Spray must not run along the cable into the charging handle. The cable is round, 16 mm over its jacket. It passes through a bulkhead inside the handle with a 20.4 mm hole; the wall there is 1.6 to 1.9 mm thick.

The bulkhead comes in two halves that close round your part from the sides, and the cable is already through it by then. From the bulkhead's middle there is 4 mm of room towards the outside and 6 mm towards the inside. The cable is clamped separately, so the seal carries no pull, but the jacket may shift a little sideways. IP54, from −25 to +50 °C. We need 40,000 a year.

Silicone stays soft at −25 °C, and compression moulding suits a plain ring like this one.

The section is a grooved grommet, 8 mm long and 24.5 mm outside. Its bore is 15.4 mm, so it grips the jacket by 0.3 mm a side. The groove is 21 mm in diameter and meets the 20.4 mm hole with another 0.3 mm a side. Between jacket and bulkhead, 2.8 mm of rubber is thus pressed into 2.2 mm, a squeeze of 21%, which follows small sideways movements.

The groove is 2.1 mm wide, so the two bulkhead halves slide in without pinching. The rims beside it overlap the hole's edge by about 2 mm and keep the seal in place while the handle is closed. Its corners are rounded to 1 mm, which helps it slide along the jacket.

CAD program (CadQuery, mm):

```python
"""Cable seal."""

import cadquery as cq

RIB_T = 1.6
CABLE_D = 16
GROMMET_D, GROMMET_NECK, GROMMET_L, SQUEEZE = 24.5, 21, 8, 0.3

groove = (
    cq.Workplane("XY", origin=(0, 0, -(RIB_T + 0.5) / 2))
    .circle(GROMMET_D / 2 + 1)
    .circle(GROMMET_NECK / 2)
    .extrude(RIB_T + 0.5)
)

seal = (
    cq.Workplane("XY", origin=(0, 0, -GROMMET_L / 2))
    .circle(GROMMET_D / 2)
    .circle(CABLE_D / 2 - SQUEEZE)
    .extrude(GROMMET_L)
    .faces("|Z")
    .edges()
    .fillet(1)
    .cut(groove)
)

result = seal
```
